- Closes the gap round a pivot axle where it enters a track module that is washed with salt water. The ring swings with the module through up to 131°; the axle stands still.
- Depths count from the module's skin, toward the hull.
- The skin is 2 thick, with a hole of 42.4. Behind it lies a plate with a bore of 42, which is the true centre.
- Four M5 button screws, with heads 2.75 high, pass through the ring on a 56 circle and clamp it.
- The axle is 35.8 thick. It carries an O-ring that stands out to 36.8 when free, in a groove from depth 4.2 to 6.9.
- The axle's flange begins at depth 12, and the screw heads swing past it.
- No side load. 160 a year.

Two leaks have to be closed: one along the standing axle, round which the ring swings, and one along the skin.

- The ring is 8 mm thick, which covers the axle's O-ring and leaves 4 mm to the flange. The screw heads take 2.75 mm of that and pass with 1.25 mm to spare.
- The 36 mm bore runs 0.1 mm clear of the axle all round. Its chamfered mouth opens to 37.6 mm, wider than the free O-ring, so the ring slides on without cutting it.
- A spigot 3 mm long passes the skin and enters the plate's bore by 1 mm. The skin's hole is too loose to centre on.
- A face groove, 1.6 mm deep and inside the screw circle, holds a 2 mm O-ring against the skin.

All of it is round but the four holes, so it is turned from 6061-T6 and drilled.

The part in FreeCAD (millimetres):

```python
"""Seal ring. Its spigot passes the skin and centres it in the plate's bore.
Z starts at the face toward the hull and runs into the module: the skin lies at z = 8, and a depth d at z = 8 - d."""

import FreeCAD as App
import Part
from FreeCAD import Vector

CLEAR = {3: 3.4, 4: 4.5, 5: 5.5, 6: 6.6, 8: 9.0, 10: 11.0, 16: 16.5}
SLIP = 0.04
RING_GAP = 1.6
RING_WIDTH = 2.7
SKIN_T = 2
AXLE_ROOT_D = 36
HUB_FLANGE_D = 65
HUB_SPIGOT_D = 42
HUB_PCD = 56
HUB_RING = 43
SEAL_RING_T = 8
Z_AXIS = Vector(0, 0, 1)


def circle_of(count, diameter, z=0, start=0):
    return [App.Rotation(Z_AXIS, start + 360 * k / count).multVec(Vector(diameter / 2, 0, z)) for k in range(count)]


def half_section(*corners):
    """Half the section of a round piece about Z. A corner is (diameter, z), or (diameter, z, chamfer)."""
    spots = [Vector(c[0] / 2, 0, c[1]) for c in corners]
    points = []
    for k, corner in enumerate(corners):
        neighbours = (spots[k - 1], spots[(k + 1) % len(spots)])
        points += [spots[k] + (n - spots[k]).normalize() * corner[2] for n in neighbours] if len(corner) > 2 else [spots[k]]
    return Part.Face(Part.makePolygon(points + [points[0]]))


def ring_section(outside, inside, z0, z1):
    """Half the section of a plain ring."""
    return half_section((inside, z0), (outside, z0), (outside, z1), (inside, z1))


def bore(d, depth, spot):
    return Part.makeCylinder(d / 2, depth, spot, Vector(0, 0, -1))


def face_groove(ring, z, way):
    """The groove of an O-ring about Z, in a face that looks up (1) or down (-1)."""
    return ring_section(ring + 2 * RING_WIDTH, ring, z, z - way * RING_GAP).revolve(Vector(0, 0, 0), Z_AXIS, 360)


spigot, end = HUB_SPIGOT_D - SLIP, SEAL_RING_T + SKIN_T + 1
section = half_section((AXLE_ROOT_D, 0, 0.8), (HUB_FLANGE_D, 0, 0.8), (HUB_FLANGE_D, SEAL_RING_T, 0.8), (spigot, SEAL_RING_T), (spigot, end, 0.2), (AXLE_ROOT_D, end, 0.8))
part = section.revolve(Vector(0, 0, 0), Z_AXIS, 360)
part = part.cut(face_groove(HUB_RING, SEAL_RING_T, 1))
for spot in circle_of(4, HUB_PCD, SEAL_RING_T):
    part = part.cut(bore(CLEAR[5], SEAL_RING_T, spot))

result = part
Part.show(result)
```
